The upper left edge of an instrument's case runs beside its lid and console, covers the lid's clamp, and takes only knocks. Measured x from centre, y from the rear, z from the bench: the outside is at x 105; a steel frame at x 84.5 offers M3 threads at (45, 148) and (252, 111). A side panel, fitted later, meets it from below along an arc through (5, 162), (175, 141.5) and (349, 90), and its 1.5 mm thick lugs at y 180 and 225 must be held fore and aft. Lid and console end at x 87, but behind y 80 the lid's 2.5 mm thick top reaches out to x 101.8. A clamp hook swings 39 mm round (105, 179), and the lever's cover fills the space out to x 101.8 back from y 140. The lid's hinge pin ends at x 86.5, (9.5, 169.5), and must not slide out. The top follows the lid's 465 mm arc, peaking at (110, 210.5), then the console's face: a 265 mm arc from y 165 that runs into a 17 degree slope at (213.5, 158.5). 3,000 a year.

One long moulding in flame-retardant PC-ABS covers the whole edge, with 2.5 mm walls and a return that stops at x 87.3, 0.3 mm from the console.

Beside the lever and the lid's top there is no room for that return, so the rail thins to a single upright fin. Its inner face is at x 102.5, which leaves 0.7 mm to the lever's cover and to the lid's top.

A 1.8 mm thick gutter runs below the clamp. Its floor is at z 138.8, 1.2 mm under the hook's lowest point. The gutter's rear end lies across the hinge pin's axis at x 87.3, so the pin can move only 0.8 mm either way and needs no clip.

The two screw bosses hang below the seam on ribs and reach in to the frame, so the side panel hides the screws. Each is cored to leave a 2.5 mm floor under the head. At y 180 and 225 a pair of ribs, 1.9 mm apart, holds the panel's lug from both sides.

The model, in OpenSCAD:

```openscad
// Left rail.

$fn = 96;

WALL = 2.5;
RIB = 1.5;
DRAFT = 0.7;
GAP = 0.3;
HALF = 105;  // half the case's width
SKIN = HALF - WALL;  // inner face of the flanks
CORNER_R = 5.5;
RETURN_X = 87.3;  // the flanks' returns end here
CROWN_Y = 110;  // one arc over fins, cover and handle
CROWN_Z = 210.5;
CROWN_R = 465;
TOP_REAR_Y = 14;
FIN_Y = 140;
FIN_FOOT_Y = 165;
SEAM = [[5, 162], [175, 141.5], [349, 90]];  // between rail and side panel
BACK = [[0, 90], [2, 24], [5, 8]];  // rear edge, down from the seam
CHIN = [308, 24];
TOE = [304, 8];
RAIL_SCREWS = [[45, 148], [252, 111]];
LUG_YS = [180, 225];  // tuck the side panel behind the rail
DESK_AT = [213.5, 158.5];
DESK_TILT = 17;
DESK_R = 265;
CRADLE_X = 84.5;
ARC_STEPS = 48;
EPS = 0.01;

// Profiles are lists of [y, z], counterclockwise seen from +x.

function polar(r, angle, about = [0, 0]) = about + r * [cos(angle), sin(angle)];

function arc(r, from, to, about) =
    [for (i = [0 : ARC_STEPS]) polar(r, from + (to - from) * i / ARC_STEPS, about)];

function crown_angle(y) = acos((y - CROWN_Y) / CROWN_R);

function desk(y, z = 0) =
    DESK_AT + [y * cos(DESK_TILT) + z * sin(DESK_TILT), z * cos(DESK_TILT) - y * sin(DESK_TILT)];

function pad(w, l, at) =
    [for (s = [[-1, -1], [1, -1], [1, 1], [-1, 1]]) at + [s.x * w / 2, s.y * l / 2]];

function unit(v) = v / norm(v);

// The profile with every side moved outwards by d, corners kept sharp.
function grown(points, d) =
    let (n = len(points))
    [for (i = [0 : n - 1])
        let (
            u = unit(points[i] - points[(i + n - 1) % n]),
            v = unit(points[(i + 1) % n] - points[i])
        )
        points[i] + d * [u.y + v.y, -u.x - v.x] / (1 + u * v)];

function circle_centre(a, b, c) =
    let (p = b - a, q = c - a)
    a + [q.y * (p * p) - p.y * (q * q), p.x * (q * q) - q.x * (p * p)] / (2 * cross(p, q));

SEAM_AT = circle_centre(SEAM[0], SEAM[1], SEAM[2]);
SEAM_R = norm(SEAM[0] - SEAM_AT);

function seam_z(y) = SEAM_AT.y + sqrt(pow(SEAM_R, 2) - pow(y - SEAM_AT.x, 2));

function under_seam(grow) =
    let (r = SEAM_R + grow)
    concat(
        [[-20, 0], [380, 0]],
        arc(r, acos((380 - SEAM_AT.x) / r), acos((-20 - SEAM_AT.x) / r), SEAM_AT)
    );

function flank_outline() =
    let (drop = asin(sin(DESK_TILT) - (DESK_AT.x - FIN_FOOT_Y) / DESK_R))
    concat(
        BACK,
        [TOE, CHIN, SEAM[2], desk(140)],
        arc(DESK_R, 90 - DESK_TILT, 90 - drop, desk(0, -DESK_R)),
        arc(CROWN_R, crown_angle(FIN_Y), crown_angle(TOP_REAR_Y), [CROWN_Y, CROWN_Z - CROWN_R]),
        [SEAM[0]]
    );

// The profile extruded from one x down to another; with a draft angle it narrows as it goes.
module prism(points, from, to, angle = 0) {
    n = len(points);
    far = grown(points, -(from - to) * tan(angle));
    polyhedron(
        points = concat(
            [for (p = points) [from, p.x, p.y]],
            [for (p = far) [to, p.x, p.y]]
        ),
        faces = concat(
            [[for (i = [n - 1 : -1 : 0]) i]],
            [[for (i = [0 : n - 1]) n + i]],
            [for (i = [0 : n - 1]) [i, (i + 1) % n, n + (i + 1) % n]],
            [for (i = [0 : n - 1]) [i, n + (i + 1) % n, n + i]]
        ),
        convexity = 8
    );
}

module discs(d, at, from, to, angle = 0) {
    for (p = at)
        translate([from, p.x, p.y])
            rotate([0, -90, 0])
                cylinder(h = from - to, r1 = d / 2, r2 = d / 2 - (from - to) * tan(angle));
}

// Rounds the flank's front edge, between seam and desk.
module front_rounding(x, inset, r, angle) {
    edge = desk(140) - SEAM[2];
    centre = [-r, -r * (tan(angle) + 1 / cos(angle))];
    translate([x, SEAM[2].x, SEAM[2].y])
        rotate([atan2(-edge.x, edge.y), 0, 0])
            translate([0, -inset, -r])
                linear_extrude(norm(edge) + 2 * r)
                    translate(centre)
                        difference() {
                            square([r + EPS, r + 1]);
                            circle(r);
                        }
}

module flank_body(inset) {
    angle = inset > 0 ? -DRAFT : DRAFT;
    end = inset > 0 ? RETURN_X - EPS : RETURN_X;
    difference() {
        prism(grown(flank_outline(), -inset), HALF - inset, end, angle);
        front_rounding(HALF - inset, inset, CORNER_R - inset, angle);
    }
}

module rail_cups() {
    discs(7.2, RAIL_SCREWS, SKIN + EPS, CRADLE_X + WALL, DRAFT);
}

module rail() {
    gutter = [[7.5, 168.7], [58, 168.7], [66, 137], [146, 137], [166, 167],
              [163.8, 167.6], [145, 138.8], [67.4, 138.8], [59.4, 170.5], [7.5, 170.5]];  // under the clamp's hook
    difference() {
        union() {
            difference() {
                flank_body(0);
                flank_body(WALL);
                prism(under_seam(GAP / 2), HALF + 1, HALF - 19, -DRAFT);
                prism([[0, 197], [100, 197], [100, 177], [170, 177], [170, 220], [0, 220]],
                      SKIN, SKIN - 20, -DRAFT);  // leaves the thin fin
            }
            prism(gutter, SKIN, RETURN_X, DRAFT);
            for (p = RAIL_SCREWS)
                prism(pad(RIB + GAP, 16, p + [0, 13]), SKIN, RETURN_X, DRAFT);
            for (y = LUG_YS, s = [-1, 1])  // hold the side panel's lugs fore and aft
                prism(pad(RIB, 7, [y + s * (RIB + 0.2), seam_z(y) + 4.3]), SKIN, SKIN - 5, DRAFT);
            discs(11, RAIL_SCREWS, SKIN, CRADLE_X, DRAFT);
        }
        rail_cups();
        discs(3.4, RAIL_SCREWS, SKIN + 1, CRADLE_X - 1);
    }
}

rail();
```
